Users must be able to take the gripper off a robot arm whole, without opening it. The gripper's own body hides the arm's flange screws, so a piece is wanted that stays on the flange.

Datum: the flange's face and axis, z toward the gripper, in mm.

- Flange, ISO 9409-1-50-4-M6: recess 31.5 across and 12 deep, crossed by leads 5 mm below the face; four M6 threads on a 50 circle at 45°, 135°, 225° and 315°; a 6 mm pin hole on that circle at 90°, 7 deep.
- Gripper: a sleeve of 66 bore slips over, and its flat floor comes to rest at z = 9. Four M4 screws enter radially at z = 5.5, at 22.5° and every 90° from there.

Peak loads are 36 N m of torque and 36 N m of bending. The gripper must return to the same angle each time. Make 40 a year, for indoor use.

Above the flange's face, everything must fit in a disc 66 mm across and 9 mm thick, with nothing above its top face. It is turned from aluminium 6061-T6, drilled and tapped from the rim, then anodised.

A 4 mm pilot centres it in the flange's recess. The M6 screws have button heads, 3.3 mm high, in counterbores 3.6 mm deep, so the gripper's floor lies flat on the disc. Cap heads, 6 mm high, would leave only 3 mm of metal under them. A 6 mm pin in the disc sets its angle on the flange.

The radial M4 threads are 7 mm deep. Four even ones would let the gripper also go on a quarter or half turn out, and miss the need for one angle. So one thread stands at 15° instead of 22.5°, and the gripper's designer is asked to move its hole in the sleeve to 15° too. On a gripper that is turned wrongly, two of the screws then stand 4.3 mm beside their threads and can't enter. The sleeve's hole has to move as well: with even holes, three screws would still enter at every quarter turn. About 2.5 mm of metal is left between each of the other three threads and the nearest counterbore, and 5.6 mm at the one that is moved. At 36 N m each carries 36 / (4 × 0.033) = 273 N across it. The outside is 0.04 mm under 66, so the gripper slips on by hand and still sits centred.

The part in CadQuery (millimetres):

```python
"""Gripper adapter. Stays on the tool flange; the whole gripper slips over it and is screwed from outside."""

import math
import cadquery as cq

TOOL_PCD = 50
TOOL_PILOT = 31.5
ADAPTER_D, ADAPTER_T, ADAPTER_SCREWS, ADAPTER_SCREW_Z = 66, 9, [15, 112.5, 202.5, 292.5], 5.5  # the screws stand unevenly, so that the gripper fits one way
PITCH = {3: 0.5, 4: 0.7, 5: 0.8, 6: 1, 8: 1.25, 10: 1.5, 12: 1.75}
TAP_DRILL = {3: 2.5, 4: 3.3, 5: 4.2, 6: 5, 8: 6.8, 10: 8.5, 12: 10.2}
CLEAR = {3: 3.4, 4: 4.5, 5: 5.5, 6: 6.6, 8: 9, 10: 11}
COUNTERBORE = {3: 6.5, 4: 8, 5: 10, 6: 11, 8: 15}


def tap_blind(r, z, size, depth):
    """A blind thread from (r, 0, z) towards the z axis, with the core hole three pitches deeper."""
    core, floor = TAP_DRILL[size] / 2, depth + 3 * PITCH[size]
    tip = floor + core * math.tan(math.radians(20))
    return (
        cq.Workplane("XY", origin=(r, 0, z))
        .polyline([(0, 0), (0, size / 2), (-depth, size / 2), (-depth, core), (-floor, core), (-tip, 0)])
        .close()
        .revolve(360, (0, 0, 0), (1, 0, 0))
    )


TOOL_PIN = (0, TOOL_PCD / 2)
ADAPTER_FLOOR = ADAPTER_T - 3.6

pilot = (
    cq.Workplane("XY")
    .circle(TOOL_PILOT / 2 - 0.04)
    .extrude(-4)
    .faces("<Z").edges().chamfer(0.5)
)

adapter = (
    cq.Workplane("XY")
    .circle(ADAPTER_D / 2 - 0.02)
    .extrude(ADAPTER_T)
    .faces(">Z").edges().chamfer(0.6)
    .faces("<Z").edges().chamfer(0.3)
    .union(pilot)
)

adapter = (
    adapter.faces(">Z").workplane(origin=(0, 0, 0))
    .polarArray(TOOL_PCD / 2, 45, 360, 4)
    .cboreHole(CLEAR[6], COUNTERBORE[6], ADAPTER_T - ADAPTER_FLOOR)
    .pushPoints([TOOL_PIN])
    .hole(6)
)

screw = tap_blind(ADAPTER_D / 2, ADAPTER_SCREW_Z, 4, 7)
for angle in ADAPTER_SCREWS:
    adapter = adapter.cut(screw.rotate((0, 0, 0), (0, 0, 1), angle))

result = adapter
```
